Please design the rear bus bar of a three-phase load center: 240 V, 225 A, 10,000 a year. It lies behind an insulating deck, and its blades rise through the deck to the branch breakers. Heights count from the box's steel back, lengths upward from the middle of the lowest blade.

- Blades: seven, 22 x 3 mm, on the centre line every 76.2 mm, up to 150 A each, tops at height 35.5. Each passes through a slot 25 mm wide and 7 mm high.
- Behind: a 1 mm insulating sheet on the steel. In front: laps of the deck rest on the bar at height 4.
- Ribs of the deck stand 34 mm to each side of the centre.
- Main breaker: a 1/4-20 press-in stud, knurled to 6.8 mm for a 6.5 mm hole, on the centre line at 534.9, where the bar's underside must be at height 9. The deck has a slot there, 35 mm wide, from 503.9 to 547.9.

A three-pole breaker being unplugged pulls with 150 N, shared by three phases. Cost and weight matter.

Space behind the deck is 3 mm deep and 68 mm wide, so the bar is a flat strip, 66 x 3 mm. Its blades are cut free from its own middle and bent up, which saves seven joints and the metal for separate blades.

Each blade leaves a window 28 mm wide. Beside it (66 - 28) x 3 = 114 mm² remain, or 2.0 A/mm² at 225 A. I allow 2.35 in aluminium 6101-T6, which is lighter and cheaper than copper for the same current. A blade of 66 mm² carries 150 A at 2.3.

Toward the main breaker the bar narrows to 33 mm to pass the deck's slot, still 99 mm² and 2.3 A/mm². A joggle lifts this tail by 8 mm to the stud's level.

It is made in a progressive die with the strip running lengthwise. All bends then lie across the grain, and with 7.5 mm inside radius, 2.5 thicknesses, the hard temper should not crack. Tin plating protects the contact faces.

The part in CadQuery (millimetres):

```python
"""Bus bar B. The rear bar: its stabs are cut free and raised from its middle, and its tail rises to the stud's level.

z counts from the box's back. The middle of the lowest stab, where the brief's lengths start, is at y = 150.1.
"""

import math

import cadquery as cq

T = 1.5  # sheet nearest to 16 gauge
FRONT_T = T
FACE = -82
PITCH, ROWS, ROW_0 = 25.4, 21, 112  # 1 in plug-in breakers
ROW_Z = [ROW_0 + (k + 0.5) * PITCH for k in range(ROWS)]
BAY = -FACE - FRONT_T - T
BRANCH_DEPTH = 60.3  # base to shoulder of a 1 in plug-in breaker
SEAT = BAY - BRANCH_DEPTH - 0.2  # the branch breakers stand at this height, and the dead front holds them down
SHEET_T, BAR_T, BAR_R, WALL = 1, 3, 7.5, 2.5
TONGUE = SHEET_T + BAR_T
DECK = TONGUE + 2 * WALL
MODULE_Z = ROW_Z[1::3]
BAR_TO = 697
STAB_W, STAB_TOP = 22, SEAT + 17
REAR_W, REAR_FROM, TAIL_W, TAIL_FROM, TAIL_RISE = 66, 100, 33, 650, (656, 666)
STAB_WINDOW, STAB_WINDOW_Y = 28, (-32, 12)
STUD_Z = 685
STUD_HOLE = 6.5


def strip(points, width, bends):
    """Bent bar from its side outline with sharp corners, centred on x = 0, with each bend's corner rounded to its radius."""
    body = cq.Workplane("YZ", origin=(-width / 2, 0, 0)).polyline(points).close().extrude(width)
    for (y, z), radius in bends:
        body = body.edges(cq.selectors.NearestToPointSelector((0, y, z))).fillet(radius)
    return body


# the corners of the rise lie this far along the bar from its middle line's corners
MITRE = BAR_T / 2 * math.tan(math.atan2(DECK - SHEET_T, TAIL_RISE[1] - TAIL_RISE[0]) / 2)
low_under, low_over = (TAIL_RISE[0] + MITRE, SHEET_T), (TAIL_RISE[0] - MITRE, TONGUE)
high_under, high_over = (TAIL_RISE[1] + MITRE, DECK), (TAIL_RISE[1] - MITRE, DECK + BAR_T)

bar = strip(
    [
        (REAR_FROM, SHEET_T),
        low_under,
        high_under,
        (BAR_TO, DECK),
        (BAR_TO, DECK + BAR_T),
        high_over,
        low_over,
        (REAR_FROM, TONGUE),
    ],
    TAIL_W,
    [
        (low_under, BAR_R + BAR_T),
        (low_over, BAR_R),
        (high_under, BAR_R),
        (high_over, BAR_R + BAR_T),
    ],
)
bar = bar.union(
    cq.Workplane("XY", origin=(0, (REAR_FROM + TAIL_FROM) / 2, SHEET_T))
    .box(REAR_W, TAIL_FROM - REAR_FROM, BAR_T, centered=(True, True, False))
)

windows = (
    cq.Workplane("XY")
    .pushPoints([(0, y + sum(STAB_WINDOW_Y) / 2) for y in MODULE_Z])
    .rect(STAB_WINDOW, STAB_WINDOW_Y[1] - STAB_WINDOW_Y[0])
    .extrude(DECK)
)
bar = bar.cut(windows)

heel, throat = (-BAR_T / 2, SHEET_T), (BAR_T / 2, TONGUE)
stab = strip(
    [
        (STAB_WINDOW_Y[1], SHEET_T),
        (STAB_WINDOW_Y[1], TONGUE),
        throat,
        (BAR_T / 2, STAB_TOP),
        (-BAR_T / 2, STAB_TOP),
        heel,
    ],
    STAB_W,
    [(heel, BAR_R + BAR_T), (throat, BAR_R)],
)
for y in MODULE_Z:
    bar = bar.union(stab.translate((0, y, 0)))

stud_hole = cq.Workplane("XY").center(0, STUD_Z).circle(STUD_HOLE / 2).extrude(STAB_TOP)
result = bar.cut(stud_hole)
```
